In a drone's outrunner motor, 28 magnets turn round the stator at up to 4,300 rpm. They need a part round them that holds them in and closes their magnetic circuit. We build 32,000 motors a year.

Depths are in mm from the motor's mounting face. The magnets form a circle of 64.34 outside and lie from 8.5 to 18.5, with a spacer band above them from 7. Together they weigh 24 g, and the field at their faces is about 1 T. The rotor's bell has a spigot of 64.34 from 19.3 to 22, with a shoulder at 22. The fixed base above is 67 across and ends at 5; keep the gap to it small, so that little rain enters there. Some also gets in through the base's six open air windows. Magnets and bell are bonded in. It works outdoors and is balanced after assembly.

Closing the magnetic circuit takes iron, so this is a ring of mild steel S235, turned from tube and painted against rust. The bore of 64.4 mm leaves a thin, even glue film round magnets and spigot.

The outside is 67 mm, level with the base, which makes the wall 1.3 mm. Half a magnet's flux, about 3.1 x 10 mm² at 1 T, returns through that wall. The ring is 16.4 mm long, so if the flux spread evenly over its whole length the steel would see about 1.45 T. Over the magnets' own 10 mm it would be 2.4 T, and mild steel saturates at about 2 T. The poles are only 7 mm apart, so the flux spreads just part of the way: the wall works close to saturation round the magnets, and a little flux may leak out. A motor test should show what that costs in torque.

Strength isn't the question: at 4,300 rpm the magnets put about 1 MPa into the ring. It sits on the bell's shoulder and ends 0.6 mm below the base, a narrow gap for rain to enter. Small chamfers at both ends of the bore lead magnets and spigot in.

CAD program (CadQuery, mm):

```python
"""Rotor ring."""

import cadquery as cq

MOTOR_D = 67
RING_BORE, RING_TOP, RING_FOOT = 64.4, -5.6, -22

ring = (
    cq.Workplane("XY", origin=(0, 0, RING_FOOT))
    .circle(MOTOR_D / 2)
    .circle(RING_BORE / 2)
    .extrude(RING_TOP - RING_FOOT)
    .faces("<Z or >Z")
    .edges()
    .chamfer(0.3)
)

result = ring
```
